A housing for the 12 V electrics of a measuring machine, on the rear of its frame. Datum: middle of the box's top front edge; x right, y rear, z up, in mm.

- Frame face: y = 0, M4 threads at (±75, −18); a lead enters at (25, −20) through an 8 mm grommet.
- Top: 15 mm switch at (−55, 30); M7 control bushes at (0, 30) and (44, 30); M3 board posts at (−25, 12) and (69, 12). The board's plugs need room down to z = −20.
- Rear: four M12 sockets with flanges of up to 15 mm, at x −50, −20, 15 and 48.
- Left: cable grommet, 16 mm hole in 1.5 mm panel, at y 22, z −18.
- A lid closes the underside, held by M3 screws through both ends at y 15 and 45, z −38.
- The machine's table is at z = 6, the bench at −132; the housing may stand out 70 mm behind the frame, sockets and plugs not counted.
- 40 a year.

Forty boxes a year do not pay for a mould or press tool. One laser-cut blank of DC01 steel carries every hole, and four bends turn it into a box open below. Powder coating protects it.

The grommet asks for a 1.5 mm panel, so the sheet is 1.52 mm. The walls stop just short of the corners, so they fold without meeting and need no welding.

The box is 180 x 60 x 48 mm. The width takes the fixing screws at ±75 and the row of sockets. The depth stays inside the 70 mm. The height lets the sockets sit at z = −30, where their flanges reach up to −22.5 and pass under the board's plugs.

The fixing screws are inside, against the frame. Opposite each is an 8 mm hole in the rear wall; a 7 mm screw head and its key pass through, so the box can be hung with board and sockets fitted.

The part in CadQuery (millimetres):

```python
"""Control box."""

import cadquery as cq

UP, LEFT, RIGHT, FRONT, REAR = (0, 0, 1), (-1, 0, 0), (1, 0, 0), (0, -1, 0), (0, 1, 0)


def pm(size, about=0):
    return about - size, about + size


def grid(xs, ys, zs):
    """Every point that the given values make; a single number stands for itself."""
    xs, ys, zs = [v if isinstance(v, (tuple, list)) else [v] for v in (xs, ys, zs)]
    return [(x, y, z) for x in xs for y in ys for z in zs]


CLEAR = {2: 2.2, 3: 3.4, 4: 4.5, 5: 5.5, 6: 6.6}
BOX_W = 180
BOX_D = 60
BOX_H = 48
BOX_T = 1.52
BOX_SCREWS, BOX_LEAD_HOLE, BOX_LEAD_D, ACCESS_D = grid(pm(75), 0, -18), (25, 0, -20), 8, 8
SOCKET_Z, DC_X, BNC_X, SCALE_SOCKET_X, SOCKET_HOLE = -30, -50, -20, (15, 48), 12.2
SWITCH_AT, SWITCH_HOLE, GROMMET_AT, GROMMET_HOLE = (-55, 30, 0), 15, (-BOX_W / 2, 22, -18), 16
LID_SCREW_Y = (15, 45)
LID_SCREW_Z = -38
DIMMER_AT = (22, 25)
POT_X = pm(22)
POT_Y = 5
POT_HOLE = 7.3
DIMMER_HOLES = grid(pm(47), -13, 0)


def drilled(body, at, face, d, depth):
    """The body with a hole at the point, sunk against the outward normal of the face."""
    plane = cq.Plane(origin=at, xDir=UP if face[0] else RIGHT, normal=face)
    return body.cut(cq.Workplane(plane).circle(d / 2).extrude(-depth))


def channel(plane, width, length):
    """A top with a flange bent down at either side, inside radius BOX_T."""
    w, t = width / 2, BOX_T
    return (
        cq.Workplane(plane, origin=(0, BOX_D / 2, 0))
        .moveTo(-w, -BOX_H)
        .lineTo(-w, -2 * t)
        .tangentArcPoint((-w + 2 * t, 0), relative=False)
        .lineTo(w - 2 * t, 0)
        .tangentArcPoint((w, -2 * t), relative=False)
        .lineTo(w, -BOX_H)
        .lineTo(w - t, -BOX_H)
        .lineTo(w - t, -2 * t)
        .tangentArcPoint((w - 2 * t, -t), relative=False)
        .lineTo(-w + 2 * t, -t)
        .tangentArcPoint((-w + t, -2 * t), relative=False)
        .lineTo(-w + t, -BOX_H)
        .close()
        .extrude(length / 2, both=True)
    )


POTS = [(DIMMER_AT[0] + x, DIMMER_AT[1] + POT_Y, 0) for x in POT_X]
DIMMER_POSTS = [(DIMMER_AT[0] + x, DIMMER_AT[1] + y, 0) for x, y, _ in DIMMER_HOLES]
BOX_TOP_HOLES = [(SWITCH_AT, SWITCH_HOLE), *[(at, POT_HOLE) for at in POTS], *[(at, CLEAR[3]) for at in DIMMER_POSTS]]
BOX_WALL_HOLES = {FRONT: [(BOX_LEAD_HOLE, BOX_LEAD_D), *[(at, CLEAR[4]) for at in BOX_SCREWS]],
                  REAR: [*[((x, BOX_D, z), ACCESS_D) for x, _, z in BOX_SCREWS], *[(at, SOCKET_HOLE) for at in grid([DC_X, BNC_X, *SCALE_SOCKET_X], BOX_D, SOCKET_Z)]],
                  LEFT: [(GROMMET_AT, GROMMET_HOLE), *[(at, CLEAR[3]) for at in grid(-BOX_W / 2, LID_SCREW_Y, LID_SCREW_Z)]],
                  RIGHT: [(at, CLEAR[3]) for at in grid(BOX_W / 2, LID_SCREW_Y, LID_SCREW_Z)]}
BOX_FLAT = (BOX_W - 4 * BOX_T, BOX_D - 4 * BOX_T)


def make_control_box():
    box = channel("YZ", BOX_D, BOX_FLAT[0]).union(channel("XZ", BOX_W, BOX_FLAT[1]))
    for face, holes in BOX_WALL_HOLES.items():
        for at, d in holes:
            box = drilled(box, at, face, d, BOX_T)
    for at, d in BOX_TOP_HOLES:
        box = drilled(box, at, UP, d, BOX_T)
    return box


result = make_control_box()
```
